Closes the underside of a small servo case and takes the heads of the screws that clamp the whole case. Z is measured from the base, X from the middle of the body, cable end negative.

- Meets the case at Z 2.3: outline 35.5 x 15 mm with R1 corners, opening 33.7 x 13.2 inside.
- Four 1.6 mm screws on 32 x 11.5, heads 2.6 mm across and 1.1 high, which must not stand below the base.
- A motor, X 4.4 to 14.4 and 12 mm wide, hangs inside; its tags reach down to Z 1.1.
- A soft cable boot with a 4.7 x 3.1 mm neck, centred at Z 2.6, crosses the cable end; the case above holds its upper part.
- It must locate itself sideways in the case.
- The load is the screws' clamping only. Dust and grit outside.
- 100,000 a year, from tools without side actions.

The motor's tags set the floor. At 0.9 mm thick it leaves them 0.2 mm. PA6-GF30, injection moulded, holds that thin floor flat enough to clamp and needs only a two-half tool, with 1° draft on the shallow walls.

The screw heads sit in recesses 1.3 mm deep, so they end 0.2 mm inside the base and clamp on 1.0 mm of nylon. A full round recess would leave only 0.3 mm of wall at the case's end, so I cut each one open to the corner.

Three lips rise 0.8 mm into the case with 0.1 mm play. The two side lips are 16 mm long and end at X 3.5, because the motor nearly fills the width beyond that. A 4 mm lip at the far end stops it lengthwise one way; the screws, in 1.8 mm holes, limit the other. The boot's window is a notch open at the seam, 4.5 mm wide, so it squeezes the neck and draws straight out of the mould.

The part in CadQuery (millimetres):

```python
"""Bottom cover."""

import cadquery as cq

LENGTH = 35.5
WIDTH = 15.0
BASE_SEAM_Z = 2.3
CORNER_R, EDGE_R, BLEND_R, DRAFT = 1.0, 0.3, 0.4, 0.5
SEAM_BREAK = 0.1
GATE_D, GATE_DEPTH, GATE_PIP_D = 1.7, 0.2, 0.8
WALL, INNER_R = 0.9, 0.25
CASE_PLAY = 0.1
SMALL_LEAD_IN = 0.1
LIP_T, LIP_H, LIP_X, SIDE_LIP, END_LIP = 0.6, 0.8, -4.5, 16.0, 4.0
SCREW_X = 32.0
SCREW_Y = 11.5
RECESS_D, RECESS_DEPTH, RECESS_REACH = 2.9, 1.3, 2.45
SCREW_CLEAR_D = 1.8
BOOT_Z = 2.6
BOOT_NOTCH = (4.5, 2.9, 0.5)
SCREW_SPOTS = [(x * SCREW_X / 2, y * SCREW_Y / 2) for x in (-1, 1) for y in (-1, 1)]


def level(z):
    return cq.Workplane("XY", origin=(0, 0, z))


def chamber_outline(boss_r):
    """The inside of the case, between its four screw bosses."""
    boss_corners = cq.selectors.BoxSelector(
        (-SCREW_X / 2, -SCREW_Y / 2, -1), (SCREW_X / 2, SCREW_Y / 2, 1)
    )
    return (
        cq.Sketch()
        .rect(LENGTH - 2 * WALL, WIDTH - 2 * WALL)
        .rarray(SCREW_X + 2 * boss_r, SCREW_Y + 2 * boss_r, 2, 2)
        .rect(4 * boss_r, 4 * boss_r, mode="s")
        .reset()
        .vertices(boss_corners)
        .fillet(boss_r)
        .reset()
        .vertices(">X or <X or >Y or <Y")
        .fillet(EDGE_R)
        .reset()
    )


def chamber(z0, z1, angle, boss_r):
    """That outline from z0 to z1, drafted so that it narrows toward z1."""
    return level(z0).placeSketch(chamber_outline(boss_r)).extrude(z1 - z0, taper=angle)


def boot_notch():
    """The window for the boot's neck, half in the middle case and half in the bottom cover."""
    width, height, radius = BOOT_NOTCH
    return (
        cq.Workplane("XY", origin=(-LENGTH / 2, 0, BOOT_Z))
        .box(4 * WALL, width, height)
        .edges("|X")
        .fillet(radius)
    )


cover = (
    level(BASE_SEAM_Z)
    .placeSketch(cq.Sketch().rect(LENGTH, WIDTH).vertices().fillet(CORNER_R).reset())
    .extrude(-BASE_SEAM_Z, taper=2 * DRAFT)
    .faces("<Z")
    .edges()
    .fillet(BLEND_R)
    .faces(">Z")
    .edges()
    .chamfer(SEAM_BREAK)
)
room = (
    chamber(BASE_SEAM_Z, WALL, 2 * DRAFT, boss_r=RECESS_D / 2 + WALL)
    .faces("<Z")
    .edges()
    .fillet(INNER_R)
)
cover = cover.cut(room)

# Lips centre it in the middle case; under the seam they run into the wall
for reach, top in ((WALL / 2, BASE_SEAM_Z), (-CASE_PLAY, BASE_SEAM_Z + LIP_H)):
    thickness = LIP_T + reach
    lip_y = (WIDTH - 2 * WALL - LIP_T + reach) / 2
    lips = (
        level(WALL)
        .pushPoints([(LIP_X, -lip_y), (LIP_X, lip_y)])
        .rect(SIDE_LIP, thickness)
        .moveTo(LENGTH / 2 - WALL - LIP_T + thickness / 2, 0)
        .rect(thickness, END_LIP)
        .extrude(top - WALL)
    )
    cover = cover.union(lips)
cover = cover.faces(">Z").edges().chamfer(SMALL_LEAD_IN)

# Corner recesses for the screw heads
head_recesses = level(0).pushPoints(SCREW_SPOTS).circle(RECESS_D / 2).extrude(RECESS_DEPTH)
corner_recesses = (
    level(0)
    .rarray(LENGTH, WIDTH, 2, 2)
    .rect(2 * RECESS_REACH, 2 * RECESS_REACH)
    .extrude(RECESS_DEPTH)
)
screw_holes = level(0).pushPoints(SCREW_SPOTS).circle(SCREW_CLEAR_D / 2).extrude(BASE_SEAM_Z)
cover = cover.cut(head_recesses).cut(corner_recesses).cut(screw_holes)

# Gate dimple
gate = level(0).circle(GATE_D / 2).circle(GATE_PIP_D / 2).extrude(GATE_DEPTH)
cover = cover.cut(gate).cut(boot_notch())

result = cover
```
